- Houses a robot's battery above an opening in the base plate, through which the pack goes in and out from below.
- Datum: the plate's underside, at the pack's middle. The plate is 4 mm thick; its opening is cut to suit this part.
- Pack: 38 x 38 mm, 70 mm long fore and aft, 215 g, standing level with the datum on a separate hatch. Two foam rings, 3.2 mm thick, press on its top.
- Connector: three-way socket, 14.2 x 5.2 mm and 12 mm high, facing down beside the pack, where a hand can reach it with the pack hanging out.
- Plate threads: M3 at 42 mm ahead, 14 mm outward, and 42 mm behind, 14 mm inward. The hatch's own M3 threads lie 42 mm ahead and behind, on the middle.
- Room: 23 mm inward, 54 mm up.
- 100 a year.

A hood with a side niche and a hanging socket is a deep, thin-walled shape, and 100 a year won't carry a mould for it. So it is sintered in PA12 in one piece, roof down.

The pack gets 0.4 mm of play all round inside 2 mm walls, which reach 21.4 mm inward, within the 23 allowed. The roof leaves 2.3 mm above the pack: the 3.2 mm foam is squeezed by 0.9 and holds the pack down on its hatch.

Beside the pack is a niche 12 mm wide and 50 mm long for plug and slack lead. The socket sits in a collar that hangs 8 mm from the niche's roof. The hole above it is 0.6 mm smaller on each side, so pushing the plug home can't push the socket out. Glue in the collar holds it when the plug is pulled.

The rim stands in the plate's opening and locates the cradle. A 4.5 mm foot takes two M3 screws, with free holes over the hatch's threads. Two 24 mm windows open the inner wall.

The model, in OpenSCAD:

```openscad
// Battery cradle. A hood whose rim stands in the plate's opening; the pack's socket hangs in the roof of its niche.
//
// z = 0 lies 17 mm below the plate's underside, under the pack's middle; x runs outward, y to the rear.

$fn = 96;
eps = 0.01;

SLIM_BOSS_D = 8;
SINTER_PLAY = 0.3;  // of a bought or machined part in a sintered hole
PLATE_Z = 17;
PLATE_T = 4;
FLOOR = PLATE_Z + PLATE_T;
PAD_GAP = 2.3;
BATTERY_W = 38;
BATTERY_L = 70;
BATTERY_PLAY = 0.4;
CRADLE_WALL = 2;
CRADLE_EARS = 42;
CRADLE_SCREW_X = 14;
CRADLE_FOOT = 4.5;
// beside the pack, for its lead and plug
NICHE_W = 12;
NICHE_L = 50;
NICHE_PLUG_Y = 15;
MR30 = [3, 3.5, 3.6, 5.2, 12, 19];

// A box between two values on each axis.
module block(x, y, z) {
    translate([x[0], y[0], z[0]])
        cube([x[1] - x[0], y[1] - y[0], z[1] - z[0]]);
}

module rounded_rectangle(w, l, r) {
    offset(r = r)
        square([w - 2 * r, l - 2 * r], center = true);
}

CRADLE_HOLES = [for (y = [-1, 1]) [-y * CRADLE_SCREW_X, y * CRADLE_EARS]];
HATCH_HOLES = [for (y = [-1, 1]) [0, y * CRADLE_EARS]];

// The battery's room and the niche beside it, from the middle of the pack.
module bay_plan(grown = 0) {
    w = BATTERY_W + 2 * (BATTERY_PLAY + grown);
    l = BATTERY_L + 2 * (BATTERY_PLAY + grown);
    niche_l = NICHE_L + 2 * grown;
    offset(r = 1 + grown)
        offset(delta = -(1 + grown)) {
            square([w, l], center = true);
            translate([0, -niche_l / 2])
                square([w / 2 + NICHE_W, niche_l]);
        }
}

BAY_TOP = PLATE_Z + BATTERY_W + PAD_GAP;
PACK_SOCKET = [(BATTERY_W + NICHE_W) / 2 + BATTERY_PLAY, NICHE_PLUG_Y, BAY_TOP];

half = (MR30[0] - 1) * MR30[1] / 2 + MR30[2];
width = MR30[3];

module socket_block(grown, depth) {
    translate(PACK_SOCKET)
        block([-width / 2 - grown, width / 2 + grown], [-half - grown, half + grown], depth);
}

module hood() {
    translate([0, 0, PLATE_Z + SINTER_PLAY])
        linear_extrude(BAY_TOP + CRADLE_WALL - PLATE_Z - SINTER_PLAY)
            bay_plan(CRADLE_WALL);
}

module foot() {
    translate([0, 0, FLOOR])
        linear_extrude(CRADLE_FOOT)
            difference() {
                rounded_rectangle(BATTERY_W, 2 * CRADLE_EARS + SLIM_BOSS_D, 4);
                for (p = concat(CRADLE_HOLES, HATCH_HOLES))
                    translate(p)
                        circle(1.7);
            }
}

module windows() {
    translate([-BATTERY_W, 0, 0])
        rotate([90, 0, 90])
            linear_extrude(BATTERY_W)
                for (y = [-17, 17])
                    translate([y, PLATE_Z + BATTERY_W / 2 + 2])
                        rounded_rectangle(24, 24, 5);
}

difference() {
    union() {
        difference() {
            union() {
                hood();
                foot();
            }
            translate([0, 0, PLATE_Z])
                linear_extrude(BAY_TOP - PLATE_Z)
                    bay_plan();
        }
        socket_block(CRADLE_WALL, [-8, eps]);
    }
    socket_block(SINTER_PLAY / 2, [-8 - eps, 0]);
    socket_block(-0.6, [-eps, CRADLE_WALL + eps]);
    windows();
}
```
